- An M16 floor anchor holds down a machine base through a hollow steel foot. This part keeps the anchor from crushing the foot.
- The foot is a box tube 75 mm high with 3 mm walls; its holes can be cut to suit.
- Below is the floor. Above is the 3 mm bottom wall of a rail with an 18 mm hole, on which the anchor's nut and washer press.
- Pull: an anchor tightened to 110 N m gives about 34 kN.
- Outdoors, with water standing on the floor at times.
- Eight in each machine, 20 machines a year: 160.

The nut's 34 kN must reach the floor without passing through thin walls, so a stiff column stands between rail and floor. It is S235 tube, 30 mm outside and 18 mm inside, sawn to 75 mm.

The length equals the foot's height. Any shorter, and the foot's walls would take the load first.

The bore gives the M16 anchor 1 mm all round and matches the hole in the rail. The section is π/4 × (30² − 18²) = 452 mm², so the pull makes 75 MPa, about a third of the yield strength. Plain steel can be welded into the foot and painted with it. Nothing here needs machining beyond two square saw cuts.

CAD program (OpenSCAD, mm):

```openscad
// Anchor sleeve.

$fn = 96;

RAIL_H = 75;
ANCHOR_HOLE = 18;
ANCHOR_SLEEVE = 30;

eps = 0.01;

module ring(inner, outer, h) {
    difference() {
        cylinder(d = outer, h = h, center = true);
        cylinder(d = inner, h = h + 2 * eps, center = true);
    }
}

ring(ANCHOR_HOLE, ANCHOR_SLEEVE, RAIL_H);
```
